Design the moving member of a telescopic rack rail; it carries a hinged rear ear. Positions are with the rail shut, rearward from the rail's front face. Heights are from the channel's floor.

1. Channel: 37.6 mm inside, rims 5.6 mm up, mouth at 438 mm. A rivet tail at 25.8 mm stops the slide inward. Two tabs, 4.3 mm up with front edges at 430 mm, must stop it after 280 mm or more.
2. Locking: M3 tapped pairs, 21.5 mm apart, at 274, 313, 333, 411 and 431 mm; any length must lock.
3. Rear ear: M5 pivot across the rail at 515 mm, 1.3 mm up. Lugs with washers measure 34.2 mm overall. The ear's heel sweeps 9.8 mm about the pivot.
4. Posts limit height to 8.3 mm. Below floor level, space is free behind the channel's mouth.
5. Loads: 36 N along the pivot, 9 Nm upright bending at the mouth.
6. Dry indoors; 40,000 yearly.

The pivot is only 1.3 mm above the floor, yet the ear's heel needs 9.8 mm below it. The slide therefore cranks down 10.5 mm behind the channel, which leaves the heel 0.5 mm. The walls follow the crank and rise into cheeks, rounded at 5 mm about the pivot.

It is one pressing in 1.5 mm galvanised steel, 37.2 mm wide for 0.2 mm play a side. Walls only 4 mm high and 50 mm radii let the sheet form through the crank without splitting. At 9 Nm the slotted section sees about 25 MPa.

The 4 mm walls pass under the channel's tabs. From the front edge to 136 mm they are 4.8 mm high, so their shoulders meet the tabs after 294 mm.

Two rows of four slots, 3.4 mm wide, take the lock screws. Their 98 mm pitch equals the spacing of the tapped pairs at 313 and 411, and at 333 and 431, so those show two at a time. Bridges of 41.6 mm keep the web whole.

CAD program (CadQuery, mm):

```python
"""Slide.

x runs across the rail, y = 0 is the rail's front face and -y is rearward.
z = 0 is the underside of the channel's sheet, 1.2 below the channel's floor.
"""

from math import acos, atan2, cos, hypot, radians, sin, tan
import cadquery as cq

T = 1.2
CHANNEL_W = 40
STOP_L = 8
CHANNEL_END = 438
ROW_X = 10.75  # the two rows of slots and their tapped collars
MID_RIVET_Y = 23.5
UPSET_D = 4.6
SLIDE_T, SLIDE_R = 1.5, 1.5  # sheet and inside bend radius
PLAY = 0.2  # a side; the walls bear the load's moment, and the lock screws only keep the length
SLIDE_W, SLIDE_H = CHANNEL_W - 2 * (T + PLAY), 4
SLIDE_FRONT = MID_RIVET_Y + UPSET_D / 2 + 0.1  # shut, it stands against the middle rivet
SLIDE_END = 520
SLOT_W, SLOT_TRAVEL, SLOT_FIRST, SLOT_PITCH, SLOT_COUNT = 3.4, 53, 38.5, 98, 4
SLOTS = [(s * ROW_X, -(SLOT_FIRST + SLOT_TRAVEL / 2 + k * SLOT_PITCH)) for k in range(SLOT_COUNT) for s in (-1, 1)]
TRAVEL = (SLOT_COUNT - 1) * SLOT_PITCH  # posts 521 to 815 apart; at the stop 118 stay in the channel and the chassis screws in its floor lie open
SHOULDER_Y, SHOULDER_H = CHANNEL_END - STOP_L - TRAVEL, 0.8  # ahead of it the walls are higher, and meet the stop
CRANK_Y, CRANK, CRANK_ANGLE, CRANK_R = 450, 10.5, 16, 50
CRANK_END = CRANK_Y + CRANK / tan(radians(CRANK_ANGLE))
CHEEK_R, CHEEK_BLEND = 5, 25
PIVOT_Y, PIVOT_Z = SLIDE_END - CHEEK_R, 2.5  # so high that the rear ear's heel swings clear of the slide's back
DRAW_H = 18  # the walls' height before they are trimmed
PIVOT_HOLE = 5.2


def crank_line(front, end):
    """The line of the slide's back."""
    points = [(0, -front, T), (0, -CRANK_Y, T), (0, -CRANK_END, T - CRANK), (0, -end, T - CRANK)]
    return cq.Wire.makePolygon([cq.Vector(*p) for p in points]).fillet(CRANK_R)


# each wall follows the crank down, then rises along a tangent to its round cheek
shift, rim = SLIDE_H * tan(radians(CRANK_ANGLE / 2)), T + SLIDE_H
knee, pivot = (-CRANK_END - shift, rim - CRANK), (-PIVOT_Y, PIVOT_Z)
reach = (knee[0] - pivot[0], knee[1] - pivot[1])
top_angle = atan2(reach[1], reach[0]) + acos(CHEEK_R / hypot(*reach))
top = (pivot[0] + CHEEK_R * cos(top_angle), pivot[1] + CHEEK_R * sin(top_angle))

# the bent sheet, with its walls at full height
bend = SLIDE_R + SLIDE_T
slide = (
    cq.Workplane("XZ", origin=(0, -SLIDE_FRONT, T))
    .moveTo(-SLIDE_W / 2, DRAW_H)
    .vLineTo(bend)
    .tangentArcPoint((bend, -bend))
    .hLineTo(SLIDE_W / 2 - bend)
    .tangentArcPoint((bend, bend))
    .vLineTo(DRAW_H)
    .hLine(-SLIDE_T)
    .vLineTo(bend)
    .tangentArcPoint((-SLIDE_R, -SLIDE_R))
    .hLineTo(-SLIDE_W / 2 + bend)
    .tangentArcPoint((-SLIDE_R, SLIDE_R))
    .vLineTo(DRAW_H)
    .close()
    .sweep(crank_line(SLIDE_FRONT, SLIDE_END))
)

# the side view that trims the walls, with the pivot hole
side = (
    cq.Workplane("YZ", origin=(-SLIDE_W, 0, 0))
    .moveTo(-SLIDE_END, -CRANK)
    .lineTo(-SLIDE_END, PIVOT_Z)
    .threePointArc((-PIVOT_Y, PIVOT_Z + CHEEK_R), top)
    .lineTo(*knee)
    .lineTo(-CRANK_Y - shift, rim)
    .lineTo(-SHOULDER_Y, rim)
    .lineTo(-SHOULDER_Y, rim + SHOULDER_H)
    .lineTo(-SLIDE_FRONT, rim + SHOULDER_H)
    .lineTo(-SLIDE_FRONT, -CRANK)
    .close()
    .moveTo(*pivot)
    .circle(PIVOT_HOLE / 2)
    .extrude(2 * SLIDE_W)
    .edges(cq.selectors.NearestToPointSelector((0, -CRANK_Y - shift, rim)))
    .fillet(CHEEK_BLEND)
    .edges(cq.selectors.NearestToPointSelector((0, *knee)))
    .fillet(CHEEK_BLEND)
)

slots = (
    cq.Workplane("XY", origin=(0, 0, T))
    .pushPoints(SLOTS)
    .slot2D(SLOT_TRAVEL + SLOT_W, SLOT_W, 90)
    .extrude(SLIDE_T)
)

result = slide.intersect(side).cut(slots)
```
